Two sensors look forward from the front of a delivery robot and need one common support.

- Datum: the front face of a steel crossbeam, the robot's middle, and the height of the camera's axis.
- The crossbeam has two M4 threads, 36 mm above the datum and 38 mm each side.
- Depth camera, 55 g: 66 mm wide, 24 mm high, 20 mm deep, with its face 85 mm ahead of the beam. It has two M3 threads in its top, 8 mm behind the face and 22.5 mm each side.
- Lidar, 250 g: a 58 x 58 mm body, 41 mm high, with its axis 38 mm ahead of the beam. Four M3 threads in its foot are 30 mm apart lengthwise and 44 mm across.
- The lidar's window is 60 to 80 mm above its foot and must look out through a slot 65 to 106 mm above the datum.
- A steel plate lies over the sensors, with its underside 58 mm above the datum. It goes on after them, and the lidar's turret, 40 mm across, stands in a 44 mm hole in it.
- Both sensors should go in and out as one unit, from the front.
- 150 a year.

The slot would let the lidar's foot lie 5 to 26 mm above the camera's axis, but its 41 mm body must stay under the plate, so 17 mm is the most. The camera's top is at 12 mm. A single level shelf between them serves both: the camera hangs below it and the lidar stands on it, with its foot at 15 mm.

The bracket is laser-cut from 3 mm 5052-H32, which bends well and needs no coating indoors. The shelf is 94 mm wide and reaches 84 mm forward, 1 mm short of the camera's face. At the rear it bends up into a 30 mm flange that lies on the crossbeam.

The sensors load the bend with only 0.13 N m, about 1 MPa, so no ribs are needed.

The flange's two holes, 38 mm from the middle, stand clear of the lidar's 58 mm body, so a driver reaches their screws from the front with both sensors in place. The lidar's turret stands in the plate's hole, so the plate must come off before the unit can be drawn out forward.

The model, in CadQuery:

```python
"""Sensor bracket. The front is toward -x. x = 0 is the crossbeam's front face, and z = 0 the shelf's underside, 12 above the camera's axis."""

import cadquery as cq

LENGTH = 450
WALL = 3
PANE_T = 2
CLEAR = {3: 3.4, 4: 4.5, 5: 5.5, 6: 6.6, 8: 9}
FRAME_T = 4
BRACKET_T = 3
CROSS_X = 130
SENSOR_SHELF_Z, SENSOR_SCREWS = 212, [(s * 38, 236) for s in (-1, 1)]
LIDAR_X = -172
LIDAR_HOLES = (30, 44)
CAMERA_HOLE_X = 8
CAMERA_HOLE_Y = 22.5
CAMERA_X = -LENGTH / 2 + WALL + PANE_T + 1

x = CROSS_X + FRAME_T
front = CAMERA_X + 1 + x
bend = 2 * BRACKET_T  # outer radius; the inner one is BRACKET_T

part = (
    cq.Workplane("XZ")
    .moveTo(front, 0)
    .lineTo(-bend, 0)
    .tangentArcPoint((0, bend), relative=False)
    .lineTo(0, 30)
    .lineTo(-BRACKET_T, 30)
    .lineTo(-BRACKET_T, bend)
    .tangentArcPoint((-bend, BRACKET_T), relative=False)
    .lineTo(front, BRACKET_T)
    .close()
    .extrude(47, both=True)
)

# sensor screws, through the upright
part = (
    part.copyWorkplane(cq.Workplane("YZ"))
    .pushPoints([(y, z - SENSOR_SHELF_Z) for y, z in SENSOR_SCREWS])
    .circle(CLEAR[4] / 2)
    .cutBlind(-BRACKET_T)
)

# lidar and camera screws, through the shelf
part = (
    part.copyWorkplane(cq.Workplane("XY", origin=(LIDAR_X + x, 0, 0)))
    .rarray(*LIDAR_HOLES, 2, 2)
    .circle(CLEAR[3] / 2)
    .cutBlind(BRACKET_T)
    .copyWorkplane(cq.Workplane("XY"))
    .pushPoints([(CAMERA_X + CAMERA_HOLE_X + x, s * CAMERA_HOLE_Y) for s in (-1, 1)])
    .circle(CLEAR[3] / 2)
    .cutBlind(BRACKET_T)
)

result = part
```
